Inside a backpack, a 1.55 kg battery of 108 by 146 mm, 44 mm thick with edges rounded 5 mm, must be held to an upright aluminium plate, through every step and also when the robot is laid on its back. Taking the plate's face and the battery's centre as datum, a 3 mm foam pad lies under the battery and should end up 2 mm thick. M3 threads in the plate stand 63 mm to either side, at 4 mm below and 61 mm above centre. The case's inner wall is 49.5 mm from the plate, and the battery's leads, 7 mm thick, leave at the top, 30 mm from the middle on the wearer's left and 28 mm from the plate. The yearly number is 50.

The battery has no lugs of its own, so I put a box over it and screw the box to the plate. The hollow leaves 0.3 mm round the battery's sides, and its back wall presses the battery 1 mm into the pad. That preload takes up the play and stops rattling.

The walls are 2 mm. The back then lies 48 mm from the plate, 1.5 mm short of the case. Corners are rounded 6 mm outside and 4 mm inside, to suit the battery's own edges.

Four lugs, 3 mm thick, take the screws beside the box, where a driver reaches them. Four windows of 34 by 50 mm in the back save about 13 g. A 50 mm notch in the top wall lets the leads out without a sharp bend.

It is printed in PA12 powder and left bare, since nobody sees it.

The model, in CadQuery:

```python
"""Battery cradle. X runs to the wearer's left, Y to the rear, Z up; the plate's face is at Y = 114, the battery's centre at X = 0, Z = 209."""

import math
import cadquery as cq

CLEAR = {2: 2.4, 2.5: 2.9, 3: 3.4, 4: 4.5, 5: 5.5, 6: 6.6, 8: 9}
ARM_BACK = 106
PLATE_T = 8
BATTERY, BATTERY_Z, BATTERY_PAD, CRADLE_WALL = (108, 44, 146), 209, 2, 2
CRADLE_SCREWS = [(s * 63, z) for s in (1, -1) for z in (205, 270)]


def block(x, y, z):
    return cq.Workplane("XY", origin=(sum(x) / 2, sum(y) / 2, sum(z) / 2)).box(
        abs(x[1] - x[0]), abs(y[1] - y[0]), abs(z[1] - z[0])
    )


PLATE_BACK = ARM_BACK + PLATE_T
BATTERY_Y = PLATE_BACK + BATTERY_PAD

wide, high, back = BATTERY[0] / 2 + 0.3, BATTERY[2] / 2 + 0.3, BATTERY_Y + BATTERY[1]

shell = block(
    (-wide - CRADLE_WALL, wide + CRADLE_WALL),
    (PLATE_BACK, back + CRADLE_WALL),
    (BATTERY_Z - high - CRADLE_WALL, BATTERY_Z + high + CRADLE_WALL),
).edges("|Y or >Y").fillet(6)

tabs = (
    cq.Workplane("XZ", origin=(0, PLATE_BACK, 0))
    .pushPoints([(x - math.copysign(2, x), z) for x, z in CRADLE_SCREWS])
    .rect(14, 12)
    .extrude(-3)
)

room = (
    cq.Workplane("XY", origin=(0, back - 40, BATTERY_Z))
    .box(2 * wide, 80, 2 * high)
    .edges()
    .fillet(4)
)

screw_holes = (
    cq.Workplane("XZ", origin=(0, PLATE_BACK, 0))
    .pushPoints(CRADLE_SCREWS)
    .circle(CLEAR[3] / 2)
    .extrude(-3)
)

windows = (
    cq.Workplane("XZ", origin=(0, back, BATTERY_Z))
    .rarray(46, 64, 2, 2)
    .rect(34, 50)
    .extrude(-CRADLE_WALL)
    .edges("|Y")
    .fillet(6)
)

leads = block((-2, 48), (PLATE_BACK, back - 9), (BATTERY_Z + high - 1, BATTERY_Z + high + 5))  # the pack's leads leave here

result = shell.union(tabs).cut(room).cut(screw_holes).cut(windows).cut(leads)
```
